Three of these stand between a 1.6 kg tabletop machine and a painted table tennis table, one under each leg, which makes 60,000 a year. The leg is 15 mm wide there, hollow and open below, with walls 2 mm thick. Between them, flush with their lower edges, ends a boss 7.6 mm across, whose wall is only 1.3 mm thick, round a blind hole 5.0 mm across at its mouth, 4.8 mm at its end and 9.5 mm deep; the leg may stand at most 3 mm off the table. Each foot carries 40 N when someone leans on the machine, must grip against about 5 N sideways without marking the paint, and must stay in when the machine is lifted or dragged.

Grip without marks calls for rubber, and the blind hole lets the foot hold itself by its own squeeze, with no glue or screw. I choose natural rubber, compression moulded. It must be a non-staining compound, with a phenolic antioxidant: the amine antioxidants and staining oils in common black rubber creep into paint and discolour it.

The pad is 9 mm across and 2 mm thick. Its lower edge is rounded by 0.6 mm, which leaves a 7.8 mm flat: 40 N / 48 mm² = 0.8 MPa. Its upper face rests only on the boss's end, a ring of 25.7 mm²: 40 N / 25.7 mm² = 1.6 MPa, which rubber bears while someone leans.

The stem is 5.2 mm, so it is squeezed 0.1 mm all round, gently enough for the thin boss. A barb of 5.8 mm, 3 mm above the pad, grips harder over a short length. From there the stem tapers to 4.2 mm, so that it finds the hole. It is 6 mm long in a 9.5 mm hole, which leaves room for trapped air.

CAD program (build123d, mm):

```python
"""Foot."""

from functools import cache
from build123d import *

FOOT_H, FOOT_D = 2, 9
FOOT_STEM, FOOT_STEM_H, FOOT_BARB = 5, 6, 0.3
BASE = (Align.CENTER, Align.CENTER, Align.MIN)


def turned(*points, arc=360, start=0, mode=Mode.ADD):
    """An outline of (radius, height) corners, revolved about Z. A third number rounds its corner."""
    with BuildSketch(Plane.XZ.rotated((0, 0, start))) as outline:
        Polygon(*(corner[:2] for corner in points), align=None)
        for r, z, blend in (corner for corner in points if len(corner) == 3):
            fillet(outline.vertices().sort_by_distance((r, z, 0))[0], blend)
    revolve(outline.sketch, Axis.Z, arc, mode=mode)


@cache
def make_foot():
    with BuildPart() as foot:
        Cylinder(FOOT_D / 2, FOOT_H, align=BASE)
        fillet(foot.edges().sort_by(Axis.Z)[0], 0.6)
        stem, top = FOOT_STEM / 2 + 0.1, FOOT_H + FOOT_STEM_H  # stem and barb are squeezed in the socket
        turned((0, FOOT_H), (stem, FOOT_H), (stem, top - 3.4), (stem + FOOT_BARB, top - 3), (stem - 0.5, top), (0, top))
    return foot.part


result = make_foot()
```
